- Closes the battery bay under a toy quadcopter; a parent opens it with a screwdriver for every charge. Toy rules: the screw must stay with the door.
- Datum: bay centre, +x forward, +y left, z = 0 at the bay's lower edge. The bay is 44 x 26.4 outside with 7 mm corners and 1 mm walls.
- The bay has four lugs, 2 long and 1 thick, standing from z 0 to 1. They begin at x = -6 and x = 10, on both side walls, y 10.8 to 12.2.
- A threaded M1.6 insert opens at (-10, 16.2, 3.4).
- Bought screw: M1.6 x 7, head 3.2 x 1.3, shank necked to 1.1 over 4.3. Its nylon retaining washer is 3 x 0.4.
- The cell's underside is at z 1.6. A foam pad, 4 thick when free, must press it up.
- Behind the cell lies the mated battery connector, from x -20.4 to -14.4 and y -6 to 6, its underside at z -1.2.
- A sensor beside the bay looks sideways under the door from z -3.7.
- The bay and a pressure sensor need air.
- 200,000 a year.

One screw has to hold a door that takes the battery's weight in a fall, so hooks do most of the work. The door is an ABS moulding 2.2 mm deep, which keeps it 1.5 mm above the sensor's lens. Its 1 mm floor leaves 2.8 mm under the cell and squeezes the pad by 1.2 mm.

Four hooks slide forward over the lugs and overlap them by 1.35 mm. Each toe stands above a window in the floor, through which the mould forms its underside without a slide. Below z 0 the window and the hook's foot are 1.8 mm wide and run 0.05 mm into the door's side wall. At the hook's own width of 1.4 mm they would stop 0.13 to 0.15 mm short of the wall, and mould steel that thin would break. The wall leans outward, so the window's cut goes straight up it to the edge, and its steel draws out downward. Above z 0 the hook keeps its 0.15 mm of play in the bay.

The screw sits in an ear beside the left wall, its head sunk in a 3.5 mm pocket. Above the seat a sleeve reaches up to the insert. Four crush ribs in it grip the retaining washer until the screw has passed through. The screw then backs out 3 mm until its thread meets the washer. Its tip is 0.3 mm inside the sleeve by then, so the door can slide.

The floor has six slots of 9 x 1.4 mm. The battery connector lies on one, and the other five let air in.

The part in CadQuery (millimetres):

```python
"""Battery door. The bay's lower edge is at z = 15.7 here; the belly is the housing round the bay."""

import math
import cadquery as cq

ABS_WALL = 0.9
DRAFT = 1
LEAN = math.tan(math.radians(DRAFT))
PLAY = 0.15  # between mouldings
LEAD_IN = 0.3
CATCH_PLAY = 0.2
CRUSH = 0.2
CRUSH_RIB_W = 0.6
SEAT_PLAY = 0.08
BELLY_L, BELLY_W, BELLY_R, Z_DOOR_SEAM, Z_BELLY = 44, 26.4, 7, 15.7, 13.5
BELLY_WALL = 1
DOOR_SCREW, DOOR_BOSS_D = (-10, 16.2), 5.4  # in an ear beside the left wall
DOOR_SCREW_D = 1.6
DOOR_HEAD_D = 3.2
DOOR_NECK_L = 4.3
RETAINER_D = 3
RETAINER_T = 0.4
LUG_XS = (-6, 10)
DOOR_SLIDE = 1.8
VENT_L, VENT_W, VENT_PITCH = 9, 1.4, 3.6


def turned_body(profile):
    """A body of revolution about Z from (radius, z) corners."""
    return cq.Workplane("XZ").polyline(profile).close().revolve(360, (0, 0, 0), (0, 1, 0))


def post(d, z_root, z_tip):
    """A round boss that narrows by the draft from its root to d at its tip."""
    return turned_body([(0, z_root), (d / 2 + abs(z_tip - z_root) * LEAN, z_root), (d / 2, z_tip), (0, z_tip)])


def tub(inset, z0, z1):
    """The belly's rounded box, widening upward."""
    sections = []
    for z in (z0, z1):
        grow = (z - Z_DOOR_SEAM) * LEAN - inset
        section = cq.Sketch().rect(BELLY_L + 2 * grow, BELLY_W + 2 * grow).vertices().fillet(BELLY_R + grow)
        sections.append(section.moved(cq.Location(cq.Vector(0, 0, z))))
    return cq.Workplane("XY").placeSketch(*sections).loft(ruled=True)


BAY_HALF = BELLY_W / 2 - BELLY_WALL
Z_LUG = Z_DOOR_SEAM + BELLY_WALL
Z_DOOR_SCREW = Z_DOOR_SEAM - ABS_WALL
Z_INSERT = Z_DOOR_SCREW + DOOR_NECK_L


def screw_ear(z_root, z_tip):
    """A boss round the door screw, joined to the left wall over its whole width."""
    reach = DOOR_SCREW[1] - BAY_HALF - BELLY_WALL / 3
    inset = abs(z_tip - z_root) * LEAN
    r_root, r_tip = DOOR_BOSS_D / 2, DOOR_BOSS_D / 2 - inset
    return (
        cq.Workplane("XY", origin=(*DOOR_SCREW, z_tip))
        .moveTo(-r_tip, inset - reach)
        .lineTo(r_tip, inset - reach)
        .lineTo(r_tip, 0)
        .threePointArc((0, r_tip), (-r_tip, 0))
        .close()
        .workplane(offset=z_root - z_tip)
        .moveTo(-r_root, -reach)
        .lineTo(r_root, -reach)
        .lineTo(r_root, 0)
        .threePointArc((0, r_root), (-r_root, 0))
        .close()
        .loft(ruled=True)
    )


Z_DOOR_FLOOR = Z_BELLY + BELLY_WALL
Z_TOE = Z_LUG + CATCH_PLAY
HOOK_Y, DOOR_HOOK_W, TOE_L = BAY_HALF - PLAY - 0.7, 1.4, DOOR_SLIDE - LEAD_IN
DOOR_FOOT_W = 1.8  # a hook's foot and its window run 0.05 into the side wall, and leave no thin steel beside it


def door_hook():
    z_top = Z_TOE + BELLY_WALL
    hook = (
        cq.Workplane("XZ")
        .polyline([(-1.3, Z_DOOR_FLOOR), (0, Z_DOOR_FLOOR), (0, Z_TOE), (TOE_L - LEAD_IN, Z_TOE), (TOE_L, Z_TOE + LEAD_IN), (TOE_L, z_top), (-1.1, z_top)])
        .close()
        .extrude(DOOR_HOOK_W / 2, both=True)
    )
    # the foot, up to the door's edge
    foot = (
        cq.Workplane("XZ")
        .polyline([(-1.4, Z_DOOR_FLOOR), (0, Z_DOOR_FLOOR), (0, Z_DOOR_SEAM), (-1.35, Z_DOOR_SEAM)])
        .close()
        .extrude(DOOR_FOOT_W / 2, both=True)
    )
    return hook.union(foot)


door = tub(0, Z_BELLY, Z_DOOR_SEAM).faces("<Z").edges().fillet(0.6)

# the screw's ear: a pocket for the head, a seat, and a sleeve that holds the retainer and takes the thread as it backs out
door = door.union(screw_ear(Z_DOOR_SEAM, Z_BELLY))
door = door.union(post(DOOR_BOSS_D - LEAD_IN, Z_DOOR_SEAM, Z_INSERT).translate((*DOOR_SCREW, 0)))
head_r, hole_r, seat_r = DOOR_HEAD_D / 2 + PLAY, DOOR_SCREW_D / 2 + PLAY, RETAINER_D / 2 + SEAT_PLAY
bore = turned_body([(0, Z_BELLY), (head_r, Z_BELLY), (head_r, Z_DOOR_SCREW), (hole_r, Z_DOOR_SCREW), (hole_r, Z_DOOR_SEAM), (seat_r, Z_DOOR_SEAM),
                    (seat_r + (Z_INSERT - Z_DOOR_SEAM) * LEAN / 2, Z_INSERT), (0, Z_INSERT)])
door = door.cut(bore.translate((*DOOR_SCREW, 0)))

# four crush ribs grip the retainer until the screw is through it
rib_r, z_lead = CRUSH_RIB_W / 2, Z_DOOR_SEAM + 2 * RETAINER_T
rib = turned_body([(0, Z_DOOR_SEAM), (rib_r, Z_DOOR_SEAM), (rib_r, z_lead), (0, z_lead + 1)])
door = door.union(
    cq.Workplane("XY", origin=(*DOOR_SCREW, 0))
    .polarArray((RETAINER_D - CRUSH) / 2 + rib_r, 45, 360, 4)
    .eachpoint(lambda loc: rib.val().moved(loc), True)
)

door = door.cut(tub(BELLY_WALL, Z_DOOR_FLOOR, Z_DOOR_SEAM))

# vents for the battery and the barometer
vents = (
    cq.Workplane("XY", origin=(0, 0, Z_BELLY))
    .pushPoints([(side * 3.5 * VENT_PITCH + i * VENT_PITCH, 0) for side in (-1, 1) for i in (-1, 0, 1)])
    .slot2D(VENT_L, VENT_W, 90)
    .extrude(BELLY_WALL)
)
door = door.cut(vents)

# four hooks slide forward over the belly's lugs, each above a window that is cut straight up past the wall's edge, so its steel draws downward
hook = door_hook()
hook_points = [(x - PLAY, y) for x in LUG_XS for y in (-HOOK_Y, HOOK_Y)]
door = door.union(cq.Workplane("XY").pushPoints(hook_points).eachpoint(lambda loc: hook.val().moved(loc), True))
windows = (
    cq.Workplane("XY", origin=(0, 0, Z_BELLY))
    .pushPoints(hook_points)
    .box(TOE_L + LEAD_IN, DOOR_FOOT_W, Z_LUG - Z_BELLY, centered=(False, True, False))
)
door = door.cut(windows)

result = door
```
